- Last gear before the wheel of a toy robot. It drives the wheel, but must let go at about 15 mN m when a child forces the wheel, and catch again by itself.
- x is measured outward from the robot's middle, in mm.
- Driving pinion: 8 teeth, module 0.4, 20°, shift +0.4, centre 7.6 mm away, from x = 11.8 to 14.7. Another gear turns inboard of x = 11.8.
- The 2 mm axle turns with the wheel. Its 3.4 mm collar ends at x = 12.8 and backs a spring washer, 8 mm across, giving 3.2 N at 0.7 mm high and 0.1 mm thick when flat.
- A cover from x = 14.8 to 16.4 has a 5.1 mm bore to run in.
- The wheel's hub, 5 mm across, faces it at x = 16.5 and can be shaped to suit.
- 95 rpm, greased; 400,000 a year.

Driving and letting go both have to fit in about 4 mm of length, so the gear itself becomes half of a clutch. It is loose on the axle in a 2.1 mm bore, and the washer pushes it against the hub. Six radial dogs on its end, 0.3 mm high with 45° flanks, ride out under overload; 15 mN m is an estimate to be tested. The gear then slides 0.3 mm inward. The washer still has 0.4 mm of height, and the neighbouring gear is 0.6 mm away.

Collar and washer sit in a pocket 8.4 mm across and 1.1 mm deep, which leaves 1.2 mm of rim under the tooth roots. The centre distance gives 2 × 7.6 / 0.4 − 8 = 30 teeth, 2.1 mm wide.

A 5 mm journal runs in the cover, and a 6.6 mm collar ends 0.1 mm short of it to take thrust. Acetal slides well in all these places, and one moulding forms teeth, journal and dogs together.

CAD program (CadQuery, mm):

```python
"""Output gear. It is loose on the axle; the washer in its pocket presses its dogs into the wheel.

Here z points outward from the gear's inner face, which lies 12.4 mm from the robot's middle.
"""

import math
import cadquery as cq


def tan(degrees):
    return math.tan(math.radians(degrees))


def polar(centre, length, degrees):
    return centre[0] + length * math.cos(math.radians(degrees)), centre[1] + length * math.sin(math.radians(degrees))


lead_in = 0.3
axle_d = 2
axle_collar, axle_collar_x = (3.4, 0.6), 12.2
clutch_d, clutch_fitted, dog_count, dog_height, dog_top = 8, 0.7, 6, 0.3, 0.2  # slip clutch: its spring washer, and its dogs with flanks at 45 degrees
module = 0.4
pinion_teeth = 8
wheel_teeth = 30
tooth_shift, tooth_thinning, pinion_depths, wheel_depths = 0.4, 0.1, (1.3, 0.92), (0.72, 1.5)  # in modules; depths above and below the pitch circle
output_x = 12.4
output_width = 2.1
running = 0.1
journal_d, journal_end = 5, 16.5
cover_x = (14.8, 16.1)


def clutch_dogs(z, reach):
    """Radial ribs on the output gear's journal, and their grooves in the wheel's hub. They ride out at about 15 mN m."""
    top, foot = dog_top / 2, dog_top / 2 + dog_height + 0.1
    start = axle_d / 2 - 0.02
    dog = (
        cq.Workplane("YZ", origin=(start, 0, 0))
        .polyline([(-foot, z - 0.1), (foot, z - 0.1), (top, z + dog_height), (-top, z + dog_height)])
        .close()
        .extrude(reach - start)
    )
    return [dog.rotate((0, 0, 0), (0, 0, 1), 360 * k / dog_count) for k in range(dog_count)]


def toothed(teeth, m=module):
    """An involute outline of 20 degrees with a tooth along +x; pinions are shifted out and wheels in."""
    shift, (above, below) = (tooth_shift, pinion_depths) if teeth == pinion_teeth else (-tooth_shift, wheel_depths)
    pitch_r = m * teeth / 2
    base, root, tip = pitch_r * math.cos(math.radians(20)), pitch_r - m * below, pitch_r + m * above
    involute = lambda r: math.tan(a := math.acos(min(base / r, 1))) - a
    thickness = m * (math.pi / 2 + 2 * shift * tan(20) - tooth_thinning)
    half = lambda r: math.degrees(thickness / 2 / pitch_r + involute(pitch_r) - involute(r))
    step = 360 / teeth
    at = lambda r, k, side: polar((0, 0), r, k * step + side * half(r))
    middle = (base + tip) / 2
    outline = cq.Workplane("XY").moveTo(*at(root, 0, -1))
    for k in range(teeth):
        if k > 0:
            outline = outline.lineTo(*at(root, k, -1))
        outline = (
            outline.lineTo(*at(base, k, -1))
            .threePointArc(at(middle, k, -1), at(tip, k, -1))
            .lineTo(*at(tip, k, 1))
            .threePointArc(at(middle, k, 1), at(base, k, 1))
            .lineTo(*at(root, k, 1))
        )
    return outline.close()


clutch_pocket = axle_collar_x + axle_collar[1] + clutch_fitted - output_x

end = journal_end - output_x
collar = cq.Workplane("XY").circle(journal_d / 2 + 0.8).extrude(cover_x[0] - 0.1 - output_x)  # thrust collar
journal = cq.Workplane("XY").circle(journal_d / 2).extrude(end)
gear = toothed(wheel_teeth).extrude(output_width).union(collar).union(journal)
for dog in clutch_dogs(end, journal_d / 2 - 0.15):
    gear = gear.union(dog)

pocket = cq.Workplane("XY").circle(clutch_d / 2 + 0.2).extrude(clutch_pocket)
bore_r = (axle_d + running) / 2
bore = (
    cq.Workplane("XZ")
    .polyline([
        (0, clutch_pocket),
        (bore_r + lead_in, clutch_pocket),
        (bore_r, clutch_pocket + lead_in),
        (bore_r, end + 1),
        (0, end + 1),
    ])
    .close()
    .revolve(360, (0, 0), (0, 1))
)
gear = gear.cut(pocket).cut(bore)

result = gear
```
